The tugger's left side panel has to come off without tools once its single screw is out. Two of these hold its upper edge, so 400 a year.

Each works on a steel peg that stands on a flat plate: an 8 mm shoulder, 10 mm tall, under a 13 mm head. The peg's axis is about 38 mm in from the panel's inner face. That face is 3 mm ABS and leans inward about 7° going up. Because of its neighbours the panel doesn't pull off square: it moves outward and 35° toward the front.

About 30 N per clip should free it, and it mustn't rattle loose on rough concrete. Nothing may show outside. The plate puts the peg's height right to within a millimetre or so.

The panel leaves at 35°, so a fork pointing along that line lets go without jamming. It grows out of a pad, 30 wide and 22 high, that is glued to the panel. Sintered PA12 makes the slanted fork and the leaning face in one piece, and lying flat suits the springy tines.

The fork is 14 mm wide and 8 thick, which leaves 2 mm under the peg's head for scatter in height. Its seat is 8.3 mm across and the throat 6.5, so each tine gives 0.75 mm as the shoulder passes. A 2 mm slit runs back to 24 mm from the peg's axis and makes each tine a beam about 26 mm long and 6 deep. With a modulus of 1,700 MPa that takes about 31 N sideways per tine at full spread. The pull peaks sooner, with each tine about 0.55 mm out and the throat's edge bearing on the shoulder at a slope of some 18°. With friction of 0.3 that makes about 30 N, to be tried. A throat of 7.2 mm, where each tine gives only 0.4 mm, would let go at about 14 N, half of what is asked. The strain is about 1 %. The mouth flares to 11.6 mm to find the peg.

CAD program (FreeCAD, mm):

```python
"""Left side panel clip."""

import math
import FreeCAD as App
import Part
from FreeCAD import Vector

wall = 3
bond = 0.15
front_rows = ((40, -955, 357, 46, 0, 3), (110, -980, 360, 46, 0, 3), (175, -1000, 362, 46, 0, 3), (255, -1006, 362, 46, 0, 3),
              (340, -1008, 355, 46, 0, 4), (425, -1004, 340, 45, 0, 5), (540, -999, 331, 44, 0, 7), (700, -984, 319, 43, 2, 9),
              (900, -948, 306, 42, 5, 10), (1090, -907, 293, 41, 8, 10), (1230, -875, 276, 39, 11, 9), (1320, -847, 259, 37, 12, 7),
              (1386, -822, 249, 36, 12, 6), (1424, -801, 216, 34, 12, 5), (1455, -765, 132, 30, 12, 5), (1486, -700, 35, 26, 12, 5))
front_open = -340
panel_turn = 35  # the side panels are formed and trimmed this far from the side, toward the front
shoulder_d = 8
plate_t = 20
bridge_z = 306
bridge_top = bridge_z + plate_t
block_w = 30
block_h = 22
clip_root = 12
clip_reach = 32
clip_w = 14
clip_barb = 0.75
UP = Vector(0, 0, 1)


def tan(degrees):
    return math.tan(math.radians(degrees))


def whole(half):
    """The corners of a symmetric outline, from those of its half."""
    return [*half, *((x, -y) for x, y in reversed(half) if y)]


def row_at(rows, v):
    """The row at station v, on a cubic B-spline over the given rows."""
    rows = [[2 * a - b for a, b in zip(*rows[:2])], *rows, [2 * b - a for a, b in zip(*rows[-2:])]]
    k = min(max(int(v), 0), len(rows) - 4)
    f = v - k
    weights = ((1 - f) ** 3, 3 * f ** 3 - 6 * f * f + 4, -3 * f ** 3 + 3 * f * f + 3 * f + 1, f ** 3)
    return [sum(w * r[i] for w, r in zip(weights, rows[k:k + 4])) / 6 for i in range(6)]


def row_point(row, open_x, t):
    """A point of a row: t runs from -1 at its left end, through the middle, to 1."""
    z, x, half, corner, rise, taper = row
    d = abs(open_x - x) * t * t * (0.3 + 0.7 * t * t)
    y = half * math.sqrt(1 - math.exp(-d / corner)) * (1 - taper / 100 * math.exp(-(d / 220) ** 2))
    return Vector(x + math.copysign(d, open_x - x), math.copysign(y, t), z + d * tan(rise))


def skin_point(rows, open_x, v, t, depth=0):
    """The point that lies depth under the skin, and the skin's outward normal there."""
    row, step = row_at(rows, v), 0.001
    along = row_point(row, open_x, t + step) - row_point(row, open_x, t - step)
    upward = row_point(row_at(rows, v + step), open_x, t) - row_point(row_at(rows, v - step), open_x, t)
    normal = upward.cross(along).normalize() * math.copysign(1, open_x - row[1])
    return row_point(row, open_x, t) - normal * depth, normal


def solve(function, low, high):
    """Where a function changes its sign."""
    rising = function(high) > function(low)
    for _ in range(30):
        middle = (low + high) / 2
        low, high = (low, middle) if (function(middle) > 0) == rising else (middle, high)
    return low


def on_skin(rows, open_x, z, x, depth=0):
    """The point of a skin's left half at height z and a given x, and the normal there."""
    def station(v):
        row = row_at(rows, v)
        return solve(lambda t: row_point(row, open_x, t).x - x, -1, 0)
    v = solve(lambda v: row_point(row_at(rows, v), open_x, station(v)).z - z, 0, len(rows) - 1)
    return skin_point(rows, open_x, v, station(v), depth)


def on_hull(z, x, depth=0):
    return on_skin(front_rows, front_open, z, x, depth)


panel_way = Vector(-tan(panel_turn), -1, 0).normalize()


def block_seat(surface, seat_z):
    """The way from a standing block toward the cover, and the cover's inner line there. surface(z) gives a point and its normal."""
    point, normal = surface(seat_z + block_h / 2)
    out = Vector(normal.x, normal.y, 0).normalize()
    origin = Vector(point.x, point.y, seat_z)
    line = []
    for z in (0, block_h / 2, block_h):
        near, facing = surface(seat_z + z)
        line.append(((near - origin - UP * z).dot(facing) / out.dot(facing) - bond, z))
    return out, line


def hull_surface(x):
    return lambda z: on_hull(z, x, depth=wall)


def bonding_pad(line, back):
    """A block whose face follows its cover. back: the other corners of its side."""
    face_line = [Vector(x, 0, z) for x, z in line]
    corners = [Vector(x, 0, z) for x, z in [(line[-1][0] - 5, block_h), *back]]
    spline = Part.BSplineCurve()
    spline.interpolate(face_line)
    outline = Part.makePolygon([face_line[-1], *corners, face_line[0]])
    side = Part.Face(Part.Wire([spline.toShape(), *outline.Edges]))
    return side.extrude(Vector(0, block_w / 2, 0)).fuse(side.extrude(Vector(0, -block_w / 2, 0)))


def peg_placement(out):
    """The axis of a left clip's peg, in the clip's coordinates, with x the way that the side panel comes off."""
    way = Vector(panel_way.dot(out), panel_way.dot(UP.cross(out)), 0)
    turn = math.degrees(math.atan2(way.y, way.x))
    return App.Placement(Vector(-clip_root, 0, 0) - way * clip_reach, App.Rotation(UP, turn))


def panel_clip():
    """A fork that slides under its peg's head and snaps round the shoulder; it lets go at about 30 N."""
    throat = shoulder_d - 2 * clip_barb
    out, line = block_seat(hull_surface(x=-640), bridge_top)
    pad = bonding_pad(line, [(-clip_root - 4, 8), (-clip_root - 4, 0)])
    corners = whole([(clip_reach + 2, clip_w / 2), (-9, clip_w / 2), (-9, clip_w / 2 - 1.2), (-3, throat / 2), (0, throat / 2), (0, 1), (clip_reach - 8, 1)])
    outline = Part.makePolygon([Vector(x, y, 0) for x, y in [*corners, corners[0]]])
    fork = Part.Face(outline).extrude(Vector(0, 0, 8))
    fork = fork.cut(Part.makeCylinder((shoulder_d + 0.3) / 2, 8))
    fork = fork.transformed(peg_placement(out).toMatrix())
    return pad.fuse(fork).removeSplitter()


result = panel_clip()
Part.show(result)
```
